- Turns a position sensor's shaft with a servo's output gear, over 180 degrees, with no lost motion.
- Sits in a round-ended slot in the gear's underside, 5.4 × 3.6 mm and 2.4 mm deep, and must stay there when the gear is handled.
- Sensor shaft: 3 mm across, with two flats that leave a blade 1.55 mm thick. The blade's tip edges are chamfered 0.4, and it ends 0.35 mm short of the slot's floor.
- The blade enters from below as the gear is lowered, out of sight.
- The two axes may be slightly out of line, and the sensor must not be loaded sideways.
- Only the sensor's own friction resists. Some grease about.
- 100,000 a year.

A rigid fit would either rattle or push the sensor sideways when the axes disagree, so the link is soft: a small block of TPU, injection moulded.

Its outline is 5.5 × 3.7 mm, 0.1 over the gear's slot each way, so it presses in and stays. Through the middle runs a slot 1.45 mm wide, 0.1 less than the blade, which therefore grips both flats without play. Lengthwise the slot is 3.8 mm for a 3 mm blade. That leaves 0.4 mm at each end, where the blade can shift and where the squeezed TPU can go, since it gives way but hardly shrinks.

The blade arrives blind, so the slot's mouth opens as a funnel to 2.05 mm over the first 0.6 mm. The height is 2.2 mm, 0.2 less than the gear's slot is deep, so nothing stands proud. A 0.3 mm chamfer on the far end helps the block into the gear.

CAD program (CadQuery, mm):

```python
"""Sensor coupling. Drives the potentiometer without play, and gives where the two axes are out of line. Its slot opens in a funnel toward the blade."""

import cadquery as cq

LEAD_IN = 0.3
SLOT_L = 5.4
SLOT_W = 3.6
COUPLING_H = 2.2
COUPLING_SLOT_L = 3.8
COUPLING_GRIP = 0.1
POT_BLADE = 1.55

slot = POT_BLADE - COUPLING_GRIP
coupling = (
    cq.Workplane("XY")
    .slot2D(SLOT_L + COUPLING_GRIP, SLOT_W + COUPLING_GRIP)
    .extrude(COUPLING_H)
    .faces(">Z")
    .edges()
    .chamfer(LEAD_IN)
)

half = [(slot / 2 + LEAD_IN, 0), (slot / 2, 2 * LEAD_IN), (slot / 2, COUPLING_H)]
blade_slot = (
    cq.Workplane("YZ")
    .polyline(half + [(-y, z) for y, z in half[::-1]])
    .close()
    .extrude(COUPLING_SLOT_L, both=True)
    .intersect(cq.Workplane("XY").circle(COUPLING_SLOT_L / 2).extrude(COUPLING_H))
)

result = coupling.cut(blade_slot)
```
